Between the left end of a hall bench and its overhanging seat runs a decorative moulding that also carries the seat. Distances are from the end's inner face and the bench's rear edge.

1. The end below is 18 mm thick and 422 mm deep. Its top edge has bores for cam bolts at 34 and 388 mm and for dowels at 66 and 356 mm, all 9 mm from the inner face. The bolts screw into the moulding.
2. The seat's underside is 33 mm higher. The seat is 15 mm thick and reaches 48 mm outward.
3. The seat has screw pilots at 115, 211 and 307 mm, 9 mm from the inner face.
4. The moulding line must turn the front corner at 90 degrees without a step. The case's front face is at 440 mm.
5. A sitter may put 1,100 N on it.
6. Screws must be hidden. The hall can be damp.

20,000 are needed a year.

A hollow moulding fills the 33 mm between end and seat. It is 44 mm wide at the top, so it backs up most of the seat's overhang and stops 4 mm inside its edge. The flat foot is 21 mm wide: 18 mm on the end and a 3 mm step. Between them runs a 35 mm radius hollow under a 7 mm upright lip.

It is cut from long pine moulding and varnished. The front is mitred at 45 degrees, 466 mm long outside and 422 mm inside, so a front strip of the same section meets it cleanly.

Three countersunk 4.5 mm holes run up through it. A 45 mm screw then enters the seat by 12 mm of its 15. The heads lie in the foot, where the end covers them. Two bolt pilots and two dowel holes, 12 mm deep, join it to the end.

The model, in CadQuery:

```python
"""Left seat cove, underside up. The origin is the middle of its length, width and height; +x points to the bench's front and +y outward."""

import cadquery as cq

BOARD = 18
BENCH_DEPTH = 440
COVE_H, COVE_OUT, COVE_FOOT, COVE_FILLET, COVE_R = 33, 26, 3, 7, 35
END_DEPTH = BENCH_DEPTH - BOARD
COVE_W = BOARD + COVE_OUT
CAM_REACH = 34
PIN_PILOT = 5
DOWEL_D = 8
FACE_DEPTH = 12
GRID = 32
CLEARANCE = 4.5
SINK = 8.2


def around(middle, *steps):
    return [middle + way * step for step in steps for way in (-1, 1)]


length = BENCH_DEPTH + COVE_OUT
w, h = COVE_W / 2, COVE_H / 2

# The fittings lie along the middle of the end board's edge
END_MIDDLE = (END_DEPTH - length) / 2
END_CAMS = around(END_MIDDLE, END_DEPTH / 2 - CAM_REACH)
END_DOWELS = around(END_MIDDLE, END_DEPTH / 2 - CAM_REACH - GRID)
LONG_SCREWS = [END_MIDDLE, *around(END_MIDDLE, 3 * GRID)]

# Cove moulding, lying underside up with its hollow toward +y
cove = (
    cq.Workplane("YZ")
    .moveTo(BOARD + COVE_FOOT - w, h)
    .radiusArc((w, COVE_FILLET - h), -COVE_R)
    .lineTo(w, -h)
    .lineTo(-w, -h)
    .lineTo(-w, h)
    .close()
    .extrude(length / 2, both=True)
)

# Cuts the end at 45 degrees, from the outer side of the strip toward its inner side
mitre = (
    cq.Workplane("XY")
    .polyline([(length / 2, w), (length / 2 - COVE_W, -w), (length / 2, -w)])
    .close()
    .extrude(COVE_H, both=True)
)

result = (
    cove.cut(mitre)
    .faces(">Z")
    .workplane(origin=(0, BOARD / 2 - w, h))
    .pushPoints([(x, 0) for x in END_CAMS])
    .hole(PIN_PILOT, FACE_DEPTH)
    .pushPoints([(x, 0) for x in END_DOWELS])
    .hole(DOWEL_D, FACE_DEPTH)
    .pushPoints([(x, 0) for x in LONG_SCREWS])
    .cskHole(CLEARANCE, SINK, 90)
)
```
